A fixed, hardened 2 mm pin stands in a 2 mm plate of glass-filled nylon, and a small gear spins on it at up to 3000 rpm. We need the part between pin and plate. It must keep the pin from leaning or turning under a side load of 160 N at the plate.

Take the plate's top as Z 0. The pin's foot, with a 0.3 mm chamfer, stands at Z -1.9; its other end is held in a second bush, from Z 11.4 up. The gear's end face, 3 mm across, runs on your part at Z 0.4. The wheel fixed to that gear has its underside at Z 0.5 and is 15.7 mm across. A motor's flat front lies against the plate's underside at Z -2 and partly covers the hole, so nothing may stick out there. The hole in the plate will be made to suit, up to 6 mm. Greased, -10 to 50 °C, 50,000 a year.

Pressed straight into the plate, the pin would bear on only 1.6 mm above its chamfer and load the nylon with 160 / (2 × 1.6) = 50 MPa. A brass bush with a 5 mm shank, 1.9 mm long, brings that down to 160 / (5 × 1.43) = 22 MPa; the chamfer on its tip and one 0.32 mm deep at the hole's mouth bear nothing. Make the hole 4.96 mm. I knurl the shank, 5 mm over the crests, so it is 0.04 mm larger than the hole and is pressed in; the knurl keeps the bush from turning even when the nylon has crept.

The flange is 6.5 mm across and 0.4 mm thick. It gives the gear a brass face to run on, at the height asked, and still clears the wheel by 0.1 mm. It also stops the bush from going in too far; the shank ends 0.1 mm short of the motor.

I drill the bore to 1.95 mm. The hard pin sizes it on the way in and is then held tight over about 1.9 mm of the 2.3 mm length. Shank, flange and bore are turned from bar in one holding, so they run true to each other. Both ends of the bore and the shank's tip have 0.15 mm chamfers.

The model, in build123d:

```python
"""Deck bush. Grips the pin; its flange bears on the deck plate's top, z = 0."""

from build123d import *

DECK_T = 2
BREAK = 0.15
PIN_SUNK = 0.1
BUSH_D = 5  # knurled
DECK_BUSH_BORE, DECK_BUSH_FLANGE = 1.95, (6.5, 0.4)  # drilled; the hard pin sizes it on the way in
UP = (Align.CENTER, Align.CENTER, Align.MIN)
DOWN = (Align.CENTER, Align.CENTER, Align.MAX)

with BuildPart() as bush:
    Cylinder(DECK_BUSH_FLANGE[0] / 2, DECK_BUSH_FLANGE[1], align=UP)
    Cylinder(BUSH_D / 2, DECK_T - PIN_SUNK, align=DOWN)
    Hole(DECK_BUSH_BORE / 2)
    rims = bush.edges().filter_by(GeomType.CIRCLE).group_by(Axis.Z)
    chamfer([*rims[0], rims[-1].sort_by(SortBy.RADIUS)[0]], BREAK)

result = bush.part
```
